- A crank that turns a rod's vertical stroke into a gripper jaw's horizontal stroke. Datum: its pivot, a fixed 5 mm hardened dowel.
- Rod: its axis stands 21.5 mm inward. A ring groove, 5.04 mm wide, round an 8.5 mm neck in a 15.9 mm rod, moves from 3.75 mm below the pivot to 3.75 mm above.
- Jaw: a slot 6.04 mm wide, open downward, from 10 to 15.7 mm above the pivot. It moves from 3 mm inward to 3 mm outward.
- The force ratio must stay at 1.25 rod to jaw over the whole stroke.
- It turns in a slit 8.4 mm wide, whose floor lies 6 mm below the pivot, and 7 mm below it from 6.5 mm inward.
- Load from the rod: 393 N in normal work, 1,571 N if one jaw takes all.
- Greased at assembly; 5 to 60 °C.
- 9,000 a year.

A flat shape in thousands, with wear at three places, suits pressed and sintered steel, hardened afterwards. Only the tips are milled and the pivot bore ground.

The strokes of 7.5 and 6 mm set the arms at 5 to 4. At the stroke's ends they reach 15 and 12 mm, so their true lengths are 15.46 and 12.37 mm. Set at right angles, they swing 14° each way and keep the ratio at 1.25.

Both tips are round, 5 and 6 mm, and slide along their slots as the arms swing. The rod tip's nose is cut off 1.3 mm past its centre; left round, it would hit the rod's neck at mid-stroke.

The body is 8 mm thick with an 11.5 mm hub, 0.25 mm clear of the slit's floor. The arms taper, which keeps the stress fairly even: at worst 6 × 1,571 × 4.7 / (8 × 5.6²) = 177 MPa in the rod arm, before any notch effect. A 10 mm radius fills the inner corner. A 2.5 mm hole on the rod arm's neutral axis locates the part for finishing.

The part in build123d (millimetres):

```python
"""Lever."""

import math
from build123d import *

stroke = 6
piston_stroke = 7.5
edge = 0.3
rod_reach = 15
jaw_reach = rod_reach * stroke / piston_stroke
rod_arm, jaw_arm = math.hypot(rod_reach, piston_stroke / 2), math.hypot(jaw_reach, stroke / 2)
lever_t, hub_d, rod_tip_d, jaw_tip_d, waist_share, nose_l = 8, 11.5, 5, 6, 0.56, 1.3
crotch_r, lever_r = 10, 1
tooling_d, tooling_x = 2.5, -7  # a hole on the arm's neutral axis, by which the lever is clocked and gripped
pivot_d = 5
pivot_play = 0.03
FROM_LEFT = (Align.MIN, Align.CENTER)


def polar(r, angle, z=0):
    return (r * math.cos(math.radians(angle)), r * math.sin(math.radians(angle)), z)


def lever_arm(length, tip_d):
    """One arm along +x: tangent to the hub, and tapering into its tip."""
    waist = Vector(length, waist_share * tip_d / 2)
    x, y, _ = polar(hub_d / 2, math.degrees(math.atan2(waist.Y, waist.X) + math.acos(hub_d / 2 / waist.length)))
    with BuildSketch() as arm:
        Polygon((0, 0), (x, -y), (waist.X, -waist.Y), (waist.X, waist.Y), (x, y), align=None)
    return arm.sketch


def lever_outline(stock=0):
    """The bell crank about its pivot: the rod's round tip toward -x, the jaw's toward +y; both with stock for finishing."""
    tips = (((-rod_arm, 0), rod_tip_d), ((0, jaw_arm), jaw_tip_d))
    with BuildSketch() as outline:
        Circle(hub_d / 2)
        add(lever_arm(rod_arm, rod_tip_d), rotation=180)
        add(lever_arm(jaw_arm, jaw_tip_d), rotation=90)
        fillet(outline.vertices().sort_by_distance((-hub_d / 2, hub_d / 2))[0], crotch_r)
        for centre, tip_d in tips:
            with Locations(centre):
                Circle(tip_d / 2 + stock)
            on_tip = outline.vertices().filter_by(lambda v: (Vector(v) - centre).length < tip_d / 2 + stock + 0.01)
            fillet(on_tip.sort_by_distance((0, 0))[:2], lever_r)
        # The nose is cut back to clear the rod's neck
        with Locations((-rod_arm - nose_l - rod_tip_d, 0)):
            Rectangle(rod_tip_d, hub_d, align=FROM_LEFT, mode=Mode.SUBTRACT)
        fillet(outline.vertices().group_by(Axis.X)[0], lever_r)
    return outline.sketch


with BuildPart() as lever:
    extrude(lever_outline(), lever_t / 2, both=True)
    with Locations(Plane((0, 0, -lever_t / 2), z_dir=(0, 0, -1))):
        CounterSinkHole((pivot_d + pivot_play) / 2, pivot_d / 2 + edge, lever_t, 90)
    with Locations((tooling_x, 0)):
        Hole(tooling_d / 2)

result = lever.part
```
